A hatch of 9 mm plywood closes an opening 525 mm wide and 550 mm high, with corners of 3 mm radius, in a kiosk's 18 mm plywood wall. The hatch lies flush with the wall's outer face, with 2 mm of play all round, and needs something at the top and bottom of the opening to shut against when an attendant pushes it with up to 200 N; nothing may stand proud of the wall's inner face, and the attendant's arms must still pass between the two. Indoors, wiped with a damp cloth; 40 pieces a year.

Behind the flush hatch 18 − 9 = 9 mm of the wall's thickness is left, so a strip of 9 mm plywood fills it exactly and ends level with the inside. It is cut from the same sheet as the hatch and painted.

The strip is 20 mm high. After the 2 mm gap the hatch overlaps it by 18 mm, and 510 mm of height stay free between the two strips.

Its length is 485 mm, which ends 20 mm short of each side. That clears the opening's rounded corners, so the ends can be cut square.

Glue alone holds it. If the 200 N act at its free edge, 20 mm from the joint, they load the 485 × 9 mm glue face with 4 N m: 4,000 / 6,550 = 0.6 MPa, which wood glue holds.

The model, in CadQuery:

```python
"""Hatch stop."""

import cadquery as cq

PLY_T = 18
THIN_PLY_T = 9
HATCH_X = (-935, -410)
HATCH_STOP = 20

HATCH_W = HATCH_X[1] - HATCH_X[0]
length = HATCH_W - 2 * HATCH_STOP
height = HATCH_STOP
thickness = PLY_T - THIN_PLY_T

result = cq.Workplane("XY").box(length, height, thickness, centered=False)
```
